Each rear wheel of the tractor turns on a fixed axle between two welded 8 mm cheeks. We build 100 axles a year.

Take z = 0 at the outer cheek's outer face, negative inward. The inner cheek lies from -110 to -118 and can be drilled to 25. The outer one can be drilled in line, up to 35. The wheel's two 6205 bearings, bore 25, have their inner rings' outer ends at -17 and -101, with a spacer tube between them. A 9 mm spacer fills the gap to the inner cheek.

The axle must clamp the inner rings without pulling the cheeks together, and go in from outside. Allow 4 kN on one wheel. Inside the inner cheek there is 30 mm for whatever holds the axle. Outside, stay within 12 mm of the cheek. Floors are wet.

Clamping the bearings must not bend the frame, so only the inner cheek takes the clamp. A collar of 32.9 slides through a 33 hole in the outer cheek and presses on the outer bearing at -17. From there the force runs through rings and spacers to the inner cheek, where a washer and lock nut on an M16 × 1.5 thread close the loop.

The head stops 1 mm short of the outer cheek, so it never pulls on it. It is a 36 mm hexagon, 9 high, to hold while the nut is tightened.

The shank is 24.96 for the 25 mm bores and ends 1 mm inside the inner cheek, so the washer seats on the cheek. With 4 kN midway over a 110 span, bending is 110 N m, or 72 MPa. C45, turned from bar with the hexagon milled, carries that easily.

On wet floors bare C45 would rust fast in the bearings and in the outer cheek's hole. The axle is therefore blackened and, since blackening alone keeps little water off, coated all over with waterproof grease before it goes in.

CAD program (OpenSCAD, mm):

```openscad
// Rear axle.

$fn = 96;

HALF = 325;
PLATE = 8;
INSIDE = HALF - PLATE;
POST_FOOT_X = 207;
WHEEL_BOX_X = POST_FOOT_X + PLATE;
REAR_HUB = 84;
AXLE_D = 25;
AXLE_HEAD = [41, 36, 9];  // diameter, across flats, height
AXLE_COLLAR = 33;
AXLE_PLAY = 0.1;
AXLE_FLOAT = 1;
WHEEL_SPACER = (INSIDE - WHEEL_BOX_X - REAR_HUB) / 2;
AXLE_GRIP = HALF - POST_FOOT_X;
AXLE_WASHER = [32, 16.5, 6];  // outside, bore, thickness
AXLE = [
    -AXLE_GRIP - AXLE_WASHER[2] - 22,
    [
        [16, -AXLE_GRIP - 2],  // M16 x 1.5
        [13.6, -AXLE_GRIP + 1],
        [AXLE_D - 0.04, -PLATE - WHEEL_SPACER],
        [AXLE_COLLAR - AXLE_PLAY, AXLE_FLOAT],
        [AXLE_HEAD[0], AXLE_FLOAT + AXLE_HEAD[2]]
    ]
];
eps = 0.01;

// Chamfer of a step of diameter d towards a neighbour of diameter next.
function chamfer(d, next, edge) = max(0, min(edge, (d - next) / 4));

// Points [radius, z] along turned steps [start, [[diameter, end], ...]], each outer corner chamfered.
function contour(steps, edge) =
    let (rows = steps[1], top = len(rows) - 1)
    [
        for (k = [0 : top])
            let (
                d = rows[k][0],
                z = k > 0 ? rows[k - 1][1] : steps[0],
                end = rows[k][1],
                first = k > 0 ? chamfer(d, rows[k - 1][0], edge) : edge,
                last = k < top ? chamfer(d, rows[k + 1][0], edge) : edge
            )
            each concat(
                first > 0 ? [[d / 2 - first, z]] : [],
                [[d / 2, z + first], [d / 2, end - last]],
                last > 0 ? [[d / 2 - last, end]] : []
            )
    ];

// A solid turned piece.
module turned(steps, edge) {
    rows = steps[1];
    rotate_extrude()
        polygon(concat(
            [[0, steps[0]]],
            contour(steps, edge),
            [[0, rows[len(rows) - 1][1]]]
        ));
}

module axle_flats() {
    circle(r = AXLE_HEAD[1] / 2 / cos(30), $fn = 6);
}

module axle() {
    intersection() {
        turned(AXLE, edge = 1);
        translate([0, 0, AXLE[0] - eps])
            linear_extrude(-2 * AXLE[0])
                axle_flats();
    }
}

axle();
```
